Two wheels on one axle drive a toy car from a turret that can swivel. One has a rubber tread, 19.0 mm across. Yours must let go first: when the toy is blocked, it skids while the rubber wheel rolls the turret round. Until then the toy has to run straight.

Taken from your wheel's mid-plane, the turret's wall stands 2.3 mm toward the middle. The wheel reaches the floor through an opening 15.6 mm long and 4.6 mm wide, centred on that plane, at 2 to 3.3 mm above the floor. The axle is 2 mm steel, knurled where the wheel sits, and has to turn it.

The wheel carries 1.3 N and should skid at no more than about 0.4 N on a smooth floor. Make 200,000 a year.

The wheel must slide on purpose, so it is bare acetal. With a friction of about 0.25 on a smooth floor it skids at 1.3 x 0.25 = 0.33 N. That is to be tried on real floors.

To run straight it has the rubber wheel's diameter, 19.0 mm. The tread is 3.8 mm wide, which leaves 0.4 mm on each side of the opening, and falls by 0.1 mm from its middle to each edge. So the mould can part round the middle.

The bore is 1.95 mm and is pressed onto the knurl; it only has to carry 0.33 x 9.5 = 3 N mm.

The hub stands 0.3 mm beyond the rim and ends 0.1 mm from the turret's wall. Only this small face can rub there. Both sides are alike, so the wheel cannot go on wrongly. The web is thinned to 2 mm.

The part in CadQuery (millimetres):

```python
"""Slip wheel."""

import math
import cadquery as cq

PRESS = 0.05

PIN_D = 2.0
DRIVE_WHEEL_D = 19.0
DRIVE_WHEEL_W = 3.8
WHEEL_BOSS = 0.3


def turret_wheel(rim, r):
    """Pressed on the axle's knurl; rim: the half section of its tread, r: its radius at the side. Only its boss can touch the turret."""
    w, hole = DRIVE_WHEEL_W / 2, (PIN_D - PRESS) / 2
    return (
        rim.lineTo(r - 1.5, w)
        .lineTo(r - 1.8, 1)
        .lineTo(3.0, 1)
        .lineTo(2.6, w + WHEEL_BOSS)
        .lineTo(hole + 0.2, w + WHEEL_BOSS)
        .lineTo(hole, w + WHEEL_BOSS - 0.2)
        .lineTo(hole, 0)
        .close()
        .revolve(360, (0, 0), (0, 1))
        .mirror("XY", union=True)
    )


r = DRIVE_WHEEL_D / 2
w = DRIVE_WHEEL_W / 2
side_r = r - 0.1
reach = 0.48 * 1.5  # the rounded corner takes just under half of the rim's side
slope = math.atan2(r - side_r, w)

tread = (
    cq.Workplane("XZ")
    .moveTo(r, 0)
    .lineTo(side_r + reach * math.sin(slope), w - reach * math.cos(slope))
    .tangentArcPoint((side_r - reach, w), relative=False)
)

result = turret_wheel(tread, side_r)
```
